A second gear rolls round this one in any direction, up to 25° from the axis, at 1:1 on 60 mm centres. Datum: its centre, pole forward.

The mate has involute teeth in rings round its own pole, module 3 and 20°, with a hollow at the pole. Backlash is 0.03 mm. The pair must also stop at 27°, every way.

Behind is a shaft with a 24 mm shoulder at -10, a 20 mm spigot 6 mm long, a central M6 screw, and a 3 mm dowel 6.8 mm off centre, straight toward one of the pivot bearings. Two 14 × 4 mm pivot bearings sit on a cross axis through the centre, outer faces 28.5 mm out, pins reaching in to 23.5 mm. An 18 mm wide ring swings round the gear, 75 mm in bore, with pivot flats 65 mm apart.

If the dish jams, the teeth see 390 N; at the stop, a pivot sees about 1.2 kN. Grease, indoors; 5 a year.

Equal gears on 60 mm centres have a 30 mm pitch radius, so module 3 means 20 virtual teeth and a ring every 18°. The mate's hollow asks for a tooth at this pole. Further rings stand at 18°, 36° and 54°.

Rings that curve away from each other touch nearly at a point, so the material is 42CrMo4 with hardened teeth. The blank is turned. The outer grooves face sideways, so they are milled with the gear tilted. Lapping with the mate then sets the fit.

The last ring runs out into a conical rim, 65.6 mm across. Its land lies in the plane midway between the gears at 27°, so the two rims meet flat whichever way the mate leans. The rim stays inside the swinging ring's 37.5 mm radius, and lies ahead of its flats.

The back has a 20 mm bore 6.5 mm deep, so the shaft seats on its shoulder, and an M6 thread 12 mm deep. Each bearing seat has a relief to 22.5 mm, which clears the pin by 1 mm.

CAD program (CadQuery, mm):

```python
"""Fixed gear. A tooth stands at its pole."""

import math
import cadquery as cq

MODULE, TEETH, PRESSURE_ANGLE = 3, 20, 20
BACKLASH = 0.03  # lapped flanks, set at assembly by shifting the mate toward or from this gear. Across the tilt, ring teeth leave the mate 0.6 degrees of play each way at full tilt, which grows with the square root of this backlash
CENTRES = MODULE * TEETH
STOP_TILT = 27  # the gears' stop rims meet on this cone, before the joints of the drive that tilts the mate run out of swing
PITCH = {2: 0.4, 3: 0.5, 4: 0.7, 5: 0.8, 6: 1}
CORE = {2: 1.6, 3: 2.5, 4: 3.3, 5: 4.2, 6: 5}
LEAD_IN = 0.4
FREE = 0.02
PITCH_R = CENTRES / 2
TIP_R, ROOT_R, BASE_R = PITCH_R + MODULE, PITCH_R - 1.25 * MODULE, PITCH_R * math.cos(math.radians(PRESSURE_ANGLE))
RING_STEP = 360 / TEETH
FIXED_RINGS = [k * RING_STEP for k in range(4)]
GEAR_D, GEAR_BACK, GEAR_BEVEL, GEAR_SPOT_D = 60, -10, 1, 17
STOP_LAND, STOP_RIM_T = (20, 21.5), 2  # the rims touch so far from the line of centres
SPIGOT_D, SPIGOT_L, GEAR_TAP, GEAR_DOWEL_D, GEAR_DOWEL_R, GEAR_DOWEL_DEPTH = 20, 6, 12, 3, 6.8, 5.5
GEAR_FLOOR = GEAR_BACK + SPIGOT_L + 0.5
BEARING_D = 14
BEARING_W = 4
BEARING_RELIEF, BEARING_RELIEF_DEPTH = 12, 6
BEARING_SEAT = BEARING_D - 0.01  # N7
PIN_REACH = 12
RING_CAP_FLAT = 40.5
GEAR_BEARING_FACE = RING_CAP_FLAT - PIN_REACH


def polar(r, angle):
    return r * math.cos(math.radians(angle)), r * math.sin(math.radians(angle))


def outline(points, plane="XY"):
    """A closed wire through points (u, v). A third number reaches the point on an arc of that radius, positive if clockwise."""
    wire = cq.Workplane(plane).moveTo(*points[0])
    for point in points[1:]:
        if len(point) == 3:
            wire = wire.radiusArc(point[:2], point[2])
        else:
            wire = wire.lineTo(*point)
    return wire.close()


def drilled(plane, d, depth, lead_in=0.0):
    """The cutter of a hole down from the plane's origin."""
    cutter = cq.Workplane(plane).circle(d / 2).extrude(-depth)
    if lead_in:
        cutter = cutter.union(cq.Solid.makeCone(d / 2 + lead_in, d / 2, lead_in, plane.origin, plane.zDir * -1))
    return cutter


def tapped(plane, d, depth):
    """The cutter of a blind tapped hole, drilled three pitches deeper."""
    return drilled(plane, d, depth).union(drilled(plane, CORE[d], depth + 3 * PITCH[d]))


def half_tooth(r):
    """Half the angle that an involute tooth fills at radius r."""
    involute = lambda angle: math.tan(angle) - angle
    return math.degrees((math.pi * MODULE - BACKLASH) / (4 * PITCH_R) + involute(math.radians(PRESSURE_ANGLE)) - involute(math.acos(min(BASE_R / r, 1))))


def arc_to(a, b, c):
    """The outline point c, reached from a on the arc through b."""
    turn = (b[0] - a[0]) * (c[1] - b[1]) - (b[1] - a[1]) * (c[0] - b[0])
    return (*c, -math.dist(a, b) * math.dist(b, c) * math.dist(a, c) / (2 * turn))


FLANK_RADII = [BASE_R, (BASE_R + PITCH_R) / 2, PITCH_R, (PITCH_R + TIP_R) / 2, TIP_R]


def ring_teeth(rings):
    """The gear's meridian from the pole outward: two arcs a flank, a land at each tip and a round root, up to the tip of the last ring."""
    points = [(TIP_R, 0) if rings[0] == 0 else (ROOT_R, 0)]
    gap = math.radians(RING_STEP / 2 - half_tooth(BASE_R))
    rise = BASE_R * math.cos(gap) - ROOT_R
    root_r = ((BASE_R * math.sin(gap)) ** 2 / rise + rise) / 2
    for ring in rings:
        up = [polar(r, ring - half_tooth(r)) for r in FLANK_RADII]
        down = [polar(r, ring + half_tooth(r)) for r in reversed(FLANK_RADII)]
        if ring:
            points += [(*up[0], root_r), arc_to(*up[:3]), arc_to(*up[2:])]
        if ring != rings[-1]:
            points += [(*down[0], -TIP_R), arc_to(*down[:3]), arc_to(*down[2:]), (*polar(ROOT_R, ring + RING_STEP / 2), root_r)]
    return points


STOP_RIM = [polar(math.hypot(PITCH_R, s), STOP_TILT + math.degrees(math.atan2(s, PITCH_R))) for s in STOP_LAND]
RIM_BACK = STOP_RIM[1][0] - STOP_RIM_T
GEAR_BODY = [(RIM_BACK, STOP_RIM[1][1]), (RIM_BACK - STOP_RIM[1][1] + GEAR_D / 2, GEAR_D / 2), (GEAR_BACK + GEAR_BEVEL, GEAR_D / 2), (GEAR_BACK, GEAR_D / 2 - GEAR_BEVEL)]


def gear_face(rings):
    """The last ring runs out into the stop rim. Its conical land lies in the plane midway between the gears at STOP_TILT, so the two lands meet flat in any direction of tilt."""
    return [*ring_teeth(rings), *STOP_RIM]


def facing_back(x, z=0):
    """A plane at (x, 0, z) that looks toward -X."""
    return cq.Plane(origin=(x, 0, z), xDir=(0, 1, 0), normal=(-1, 0, 0))


rings = FIXED_RINGS

gear = (
    outline([*gear_face(rings), *GEAR_BODY, (GEAR_BACK, 0)])
    .revolve(360, (0, 0, 0), (1, 0, 0))
    .cut(drilled(facing_back(GEAR_BACK), SPIGOT_D, GEAR_FLOOR - GEAR_BACK, LEAD_IN))
    .cut(tapped(facing_back(GEAR_FLOOR), 6, GEAR_TAP))
    .cut(drilled(facing_back(GEAR_FLOOR, GEAR_DOWEL_R), GEAR_DOWEL_D + FREE, GEAR_DOWEL_DEPTH))
)
for side in (1, -1):
    seat = cq.Plane(origin=(0, 0, side * GEAR_BEARING_FACE), xDir=(1, 0, 0), normal=(0, 0, side))
    gear = (
        gear.cut(cq.Workplane(seat).circle(GEAR_SPOT_D / 2).extrude(GEAR_D / 2))
        .cut(drilled(seat, BEARING_SEAT, BEARING_W, LEAD_IN))
        .cut(drilled(seat, BEARING_RELIEF, BEARING_RELIEF_DEPTH))
    )

result = gear
```
